Inside an oil-filled thruster motor, this piece carries the tail end of the shaft and parts the wiring from the spinning rotor. Measured backwards from a flange in the motor can, which has a 50 mm bore and four M3 threads at radius 28 mm, 45 degrees off the leads: a 608 bearing, 22 x 7 mm, lies from 1.3 to 8.3 mm and must float endwise, with no thrust on it; the cover leaves a radius of 31.5 mm down to 5.8 mm, then 23 mm, with its floor at 29.3 mm. Three 2.4 mm leads and one of 1.7 mm, already fixed to the stator, come through a notch at radius 25 mm and need a sleeve 8 mm across and 7 long, then room to turn into a 9 mm high socket, held by two M3 screws 5 mm off the axis towards the leads and 15.5 to each side; 180 a year.

The shaft's tail must line up with the can, so the pilot ring, 49.9 mm across, and the 22 mm bearing seat are turned in one chucking. The seat is 8.8 mm deep, which leaves the bearing 0.5 mm behind it to float.

The outline follows the cover: a rim of radius 31 mm, only 3.5 mm thick so that button heads fit under the step, and an 11 mm thick body of radius 22.5 mm. That leaves 18.3 mm to the floor for the socket and its cable.

The leads are fixed at one end, so they slip in singly through a 5 mm slit to an 8 mm hole. Behind the sleeve the hole widens to 15 mm, where the leads bend. Two more 8 mm holes let oil pass.

6061 machines quickly, and in oil it needs no coating.

The model, in build123d:

```python
"""Bearing plate. Screwed to the can's flange at z = 0; it keeps the cable behind it away from the rotor.

z points forward, to the rotor, so depths behind the flange are negative; the leads lie toward +x.
Only CAN_FLANGE_Z and TAIL_BEARING_Z count from the motor's own origin, 113.7 mm ahead of the flange.
"""

import math
from build123d import *

CLEAR = {3: 3.4, 4: 4.5, 5: 5.5, 6: 6.6, 8: 9, 10: 11, 12: 13.5}
C03 = -0.3
C05 = -0.5
SLIP = 0.1
SIDES = (-1, 1)
CAN_FLANGE_R = 25
CAN_FLANGE_Z = -113.7
LEAD_NOTCH_D = 15
TAIL_BEARING = (8, 22, 7, 12.5)
TAIL_BEARING_Z = -122
WEB_R, WEB_T, WEB_HOLE_D, WEB_HOLE_R, WEB_HOLES = 22.5, 11, 8, 17, 3  # tail bearing plate
WEB_RIM_R, WEB_RIM_T, WEB_PILOT_H, WEB_SCREW_R, WEB_SCREW_COUNT = 31, 3.5, 2, 28, 4
LEAD_HOLE_R, LEAD_SLIT, LEAD_BUSH_L, LEAD_RELIEF_R = 18.5, 5, 7, 20.5  # the stator's leads slip into their hole through a slit
COUPLER_X = 1
COUPLER_L = 8
COUPLER_SCREW_Y = 15.5
DOWN = (Align.CENTER, Align.CENTER, Align.MAX)


def polar(radius, angle):
    return radius * math.cos(math.radians(angle)), radius * math.sin(math.radians(angle))


def circle_of(radius, count, start=0):
    return [polar(radius, start + 360 * k / count) for k in range(count)]


def outline(*corners, plane=Plane.XY):
    """A closed outline; a corner's third number rounds it, or chamfers it if negative."""
    with BuildSketch(plane) as sketch:
        Polygon(*[corner[:2] for corner in corners], align=None)
        for u, v, size in (corner for corner in corners if len(corner) == 3):
            (fillet if size > 0 else chamfer)(sketch.vertices().sort_by_distance((u, v, 0))[0], abs(size))
    return sketch.sketch


def half_section(*corners):
    """The outline of a turned piece, as (radius, z) corners."""
    return outline(*corners, plane=Plane.XZ)


WEB_SCREWS = circle_of(WEB_SCREW_R, WEB_SCREW_COUNT, 45)
OIL_WAYS = circle_of(WEB_HOLE_R, WEB_HOLES)[1:]
COUPLER_EARS = [(COUPLER_L / 2, side * COUPLER_SCREW_Y) for side in SIDES]
COUPLER_SCREWS = [(COUPLER_X + x, y) for x, y in COUPLER_EARS]

seat_r, seat_deep, pilot_r = TAIL_BEARING[1] / 2, CAN_FLANGE_Z - TAIL_BEARING_Z + 0.5, CAN_FLANGE_R - SLIP / 2
pilot = [(WEB_R, 0), (WEB_R, WEB_PILOT_H), (pilot_r, WEB_PILOT_H, C03), (pilot_r, 0)]
outside = [(WEB_RIM_R, 0, C03), (WEB_RIM_R, -WEB_RIM_T), (WEB_R, -WEB_RIM_T), (WEB_R, -WEB_T, C05)]
with BuildPart() as plate:
    revolve(half_section((seat_r, 0, C05), *pilot, *outside, (seat_r - 2, -WEB_T), (seat_r - 2, -seat_deep), (seat_r, -seat_deep)), Axis.Z)
    with BuildSketch(), Locations((LEAD_HOLE_R, 0)):
        Circle(WEB_HOLE_D / 2)
        Rectangle(WEB_RIM_R, LEAD_SLIT, align=(Align.MIN, Align.CENTER))
    extrude(amount=WEB_T, both=True, mode=Mode.SUBTRACT)
    with Locations((LEAD_RELIEF_R, 0, -LEAD_BUSH_L)):
        Cylinder(LEAD_NOTCH_D / 2, WEB_T, align=DOWN, mode=Mode.SUBTRACT)  # room for the leads to bend
    with Locations(*OIL_WAYS):
        Hole(WEB_HOLE_D / 2)
    with Locations(*WEB_SCREWS):
        Hole(CLEAR[3] / 2)
    with Locations(*COUPLER_SCREWS):
        Hole(3 / 2)

result = plate.part
```
